- A stub that stays on a scooter's shock-absorber lug, so that a paddock stand can pick the scooter up there.
- Lug: a flat outer face with an 8 mm bolt hole. An M8 socket screw, with a head 13 mm across and 8 mm high, goes through the part and replaces the shock bolt, at 30 Nm.
- Stand's socket: a 25 mm bore, 43 mm long, 30 mm outside. Its mouth opens by 1 mm a side over 1.5 mm. It slides on from outside, must stop short of the lug, and turns about 75° under load.
- Load: 1,000 N, 100 mm inboard of the lug's face.
- Rides on the scooter in all weathers, so it should be light and not rust.
- One per stand: 3,000 a year.

Weather and weight point to aluminium, and the load to a strong one: 7075-T6, turned from bar and clear anodised. At the socket's mouth the bending is 107.5 Nm on 1,477 mm³, or 73 MPa.

The body is 24.8 mm, which leaves 0.2 mm of play, and stands 44 mm out from a 6 mm collar. The collar stops the socket and widens the seat on the lug to 28 mm. The tip tapers by 1.5 mm a side, so it finds the socket's mouth.

The screw's head sits in a 13.5 mm counterbore, 14 mm deep, where the sliding socket can't catch it. The screw hole is 8.5 mm.

The weak spot is the seat. The screw clamps with about 18.8 kN, and the collar starts to open at about 72 Nm, which is about 700 N at 100 mm. At the full 1,000 N it gapes a little at the top, but it holds: 100 Nm shifts the resultant of the 18.8 kN by 5.3 mm, and the seat reaches out to 14 mm. Even if the collar tipped on its very edge, 7.1 kN in the screw would hold it. All this rests on the clamp, so the screw must get its full 30 Nm.

The model, in FreeCAD:

```python
"""Sleeve M8."""

import FreeCAD as App
import Part
from FreeCAD import Vector

SLEEVE_D, SLEEVE_L, COLLAR_D, COLLAR_L = 24.8, 50, 29, 6
TIP_TAPER = (1.5, 2.5)
SLEEVE_HOLES = {8: (8.5, 13.5), 10: (10.5, 18)}  # hole, counterbore
SEAT_DEPTH = 14
EDGE = 0.5  # chamfer on turned edges
size = 8

hole, counterbore = SLEEVE_HOLES[size]
profile = Part.makePolygon(
    [
        Vector(0, 0, 0),
        Vector(COLLAR_D / 2 - EDGE, 0, 0),
        Vector(COLLAR_D / 2, 0, EDGE),
        Vector(COLLAR_D / 2, 0, COLLAR_L - EDGE),
        Vector(COLLAR_D / 2 - EDGE, 0, COLLAR_L),
        Vector(SLEEVE_D / 2, 0, COLLAR_L),
        Vector(SLEEVE_D / 2, 0, SLEEVE_L - TIP_TAPER[1]),
        Vector(SLEEVE_D / 2 - TIP_TAPER[0], 0, SLEEVE_L),
        Vector(0, 0, SLEEVE_L),
        Vector(0, 0, 0),
    ]
)
sleeve = Part.Face(profile).revolve(Vector(0, 0, 0), Vector(0, 0, 1), 360)
sleeve = sleeve.cut(Part.makeCylinder(hole / 2, SLEEVE_L))
sleeve = sleeve.cut(
    Part.makeCylinder(counterbore / 2, SEAT_DEPTH, Vector(0, 0, SLEEVE_L - SEAT_DEPTH))
)

result = sleeve
Part.show(result)
```
